On each front panel of a vest, two 50 mm webbing straps are sewn on near the outer edge and pull sideways, and the panel's cloth needs reinforcing there. The panel is 185 mm high and reaches 104 mm from the body's middle. It is flat from 40 mm outward, and the straps' ends lie 84 mm from the middle. The reinforcement is seen from the front, gets wet and is washed. With two to a vest, 100 are needed a year.

A second layer of cloth over the outer half of the panel shares the straps' pull and carries it further in. Plain 1 mm nylon is enough, since the panel already has the padding.

I make it 46 mm wide and 179 mm high. Centred 79 mm from the middle, it begins about 28 mm inside the straps' ends, so the pull spreads before it reaches a single layer. It also stays on the flat part of the panel and needs no shaping.

A margin of about 3 mm remains to the panel's top, bottom and outer edges, so the two cut edges do not pile up. The corners have 5 mm radii, which are easy to sew round and do not lift. The edge is sealed as it is cut. The shape is symmetrical, so one pattern serves left and right.

The part in build123d (millimetres):

```python
"""Chest flap."""

import math
from collections import namedtuple
from functools import cache
from build123d import *

CHEST_FLAP = (46, 179, 1)
Bend = namedtuple("Bend", "parent axis angle radius start way length")
Blank = namedtuple("Blank", "form sketch lift thickness")


class Form:
    """Flats joined by rolled bends. A blank is drawn in the plane of flat 0, with the bends unrolled."""

    def __init__(self, plane):
        self.flats, self.bends = [plane.location], []

    def bend(self, point, normal, radius, parent=-1):
        """Adds the flat through point that faces normal. A negative radius bends outward."""
        parent %= len(self.flats)
        flat, normal = Plane(self.flats[parent]), Vector(normal).normalized()
        along, angle = flat.z_dir.cross(normal).normalized(), flat.z_dir.get_angle(normal)
        way = along.cross(flat.z_dir) * math.copysign(1, radius)
        centre = flat.origin - flat.z_dir * radius
        centre += way * ((normal.dot(Vector(point) - centre) - radius) / normal.dot(way))
        bend = Bend(parent, Axis(centre, along), angle, radius, flat.to_local_coords(centre + flat.z_dir * radius),
                    flat.to_local_coords(flat.origin + way), abs(radius) * math.radians(angle))
        self.bends.append(bend)
        self.flats.append(self.rolled(bend, bend.length))
        return self

    @classmethod
    def along(cls, points, radii):
        """Upright flats from point to point of a plan, facing to the right of the way."""
        points = [Vector(p) for p in points]
        ways = [(b - a).normalized() for a, b in zip(points, points[1:])]
        form = cls(Plane(points[0], ways[0], ways[0].cross(Vector(0, 0, 1))))
        for corner, before, after, radius in zip(points[1:], ways, ways[1:], radii):
            form.bend(corner, after.cross(Vector(0, 0, 1)), math.copysign(radius, before.cross(after).Z))
        return form

    def rolled(self, bend, run):
        """Where the blank lies, run mm into a bend."""
        turn = Location((0, 0, 0), bend.axis.direction, bend.angle * run / bend.length)
        return Pos(bend.axis.position) * turn * Pos(-bend.axis.position) * self.flats[bend.parent] * Pos(bend.way * -run)

    def spot(self, flat, point):
        """The place in the blank of a point on one of the flats."""
        local = Plane(self.flats[flat]).to_local_coords(Vector(point))
        return Vector(local.X, local.Y)

    def level(self, height, before, after):
        """The line in the blank that comes to lie at one height, from some mm before the first bend to some mm after the last."""
        first, last = self.bends[0], self.bends[-1]
        stations = [(bend, bend.length * part) for bend in self.bends for part in (0, 0.5, 1)]
        points = []
        for bend, run in [(first, -before), *stations, (last, last.length + after)]:
            place, point = self.rolled(bend, min(max(run, 0), bend.length)), bend.start + bend.way * run
            across = bend.way.cross(Vector(0, 0, 1))
            here, beside = ((place * Pos(p)).position.Z for p in (point, point + across))
            points.append(point + across * ((height - here) / (beside - here)))
        return points

    def zones(self, sketch):
        """The blank's faces on each flat, and in each bend."""
        def cut(faces, bend, run, keep):
            parts = [face.split(Plane(bend.start + bend.way * run, z_dir=bend.way), keep) for face in faces]
            return [face for part in parts if part for face in (part if isinstance(part, list) else [part])]

        flats, rolls = [sketch.faces()], []
        for bend in self.bends:
            past = cut(flats[bend.parent], bend, 0, Keep.TOP)
            flats[bend.parent] = cut(flats[bend.parent], bend, 0, Keep.BOTTOM)
            flats.append(cut(past, bend, bend.length, Keep.TOP))
            rolls.append(cut(past, bend, bend.length, Keep.BOTTOM))
        return flats, rolls

    def wrapped(self, edge, bend, lift):
        """An edge of the blank as it lies in a bend."""
        points = [edge @ (k / 16) + Vector(0, 0, lift) for k in range(17)]
        return Edge.make_spline([(self.rolled(bend, (p - bend.start).dot(bend.way)) * Pos(p)).position for p in points], parameters=list(range(17)))

    def drum(self, bend, lift):
        """The cylinder that a bend lies on."""
        reach = bend.way.cross(Vector(0, 0, 1000))
        line = Edge.make_line(bend.start - reach, bend.start + reach).moved(self.flats[bend.parent] * Pos(0, 0, lift))
        return Face.revolve(line.rotate(bend.axis, -5), bend.angle + 10, bend.axis)


def chest_flap_blank():
    with BuildSketch() as sketch:
        RectangleRounded(*CHEST_FLAP[:2], 5)
    return Blank(Form(Plane.XY), sketch.sketch, 0, CHEST_FLAP[2])


@cache
def make_chest_flap():
    """A second layer on the outer half of each chest panel, where the side straps pull."""
    with BuildPart() as flap:
        extrude(chest_flap_blank().sketch, CHEST_FLAP[2])
    return flap.part


result = make_chest_flap()
```
